A shed's doorway needs a sill that feet and mower wheels cross, outdoors, 20,000 a year. It covers a steel base rail whose flat top is at z = 77 mm, from y = 0 back to y = -48. The rail's front face drops from there to a ledge at z = 50, which runs out to y = 27. Three 3.2 mm pilot holes wait in the top at y = -14, x = 0 and ±550 from the middle. The door jambs stand at x = ±630. Sliding doors pass behind y = -31, with their feet at z = 83. A step puts 800 N on the sill.

Toes and small wheels should meet a slope, not the rail's 27 mm upright face. The sill is therefore a strip with a single bend: a flat that lies on the rail, and an apron that falls outward 13 mm on its way down to the ledge. Its foot ends 0.1 mm above the ledge, so it bears there as soon as a wheel presses on it. A wheel over about 130 mm across, as most mowers have, bridges from the ledge's edge to the rounded bend and never touches the apron, which therefore does not ease its climb.

The flat reaches back to y = -30, short of the doors, and adds only 1 mm to the step, apart from its three screw heads. It passes a footfall straight to the rail beneath. At 1259 mm long, the strip fits between the jambs with 0.5 mm at each end.

It is roll-formed from 1 mm galvanised steel. Three 4.8 mm holes, punched before forming, match the rail's pilots.

CAD program (FreeCAD, mm):

```python
"""Threshold."""

import math
import FreeCAD as App
import Part
from FreeCAD import Vector

FRAME_T = 1
CLEAR_D = 4.8  # holes for ST4.2 tapping screws
DOORWAY = 630
PLINTH_H, LEDGE = 50, 27
RAIL_TOP = 76
SILL = RAIL_TOP + FRAME_T  # top of the rail under the sill; it laps over the base's side rails, whose top is RAIL_TOP
FLANGE = 28
FLANGE_SCREW = FLANGE / 2

DOORWAY_SCREWS = (-550, 0, 550)

line = [(-FLANGE - 2, SILL), (0.5, SILL), (LEDGE / 2, PLINTH_H + 0.1)]  # one face in (y, z)
t = FRAME_T
length = 2 * DOORWAY - 1

# The other face, one sheet thickness up and out
start, corner, end = line
bend = math.atan2(corner[1] - end[1], end[0] - corner[0])
far = [
    (start[0], start[1] + t),
    (corner[0] + t * math.tan(bend / 2), corner[1] + t),
    (end[0] + t * math.sin(bend), end[1] + t * math.cos(bend)),
]

points = [Vector(-length / 2, y, z) for y, z in line + far[::-1]]
profile = Part.Face(Part.makePolygon(points + points[:1]))
piece = profile.extrude(Vector(length, 0, 0))


def nearest_edge(shape, point):
    return min(shape.Edges, key=lambda e: e.CenterOfMass.distanceToPoint(point))


# Bend radii, inside and outside
piece = piece.makeFillet(t, [nearest_edge(piece, Vector(0, *corner))])
piece = piece.makeFillet(2 * t, [nearest_edge(piece, Vector(0, *far[1]))])

clear = [
    Part.makeCylinder(CLEAR_D / 2, 4, Vector(x, -FLANGE_SCREW, SILL - 2))
    for x in DOORWAY_SCREWS
]

result = piece.cut(clear)
Part.show(result)
```
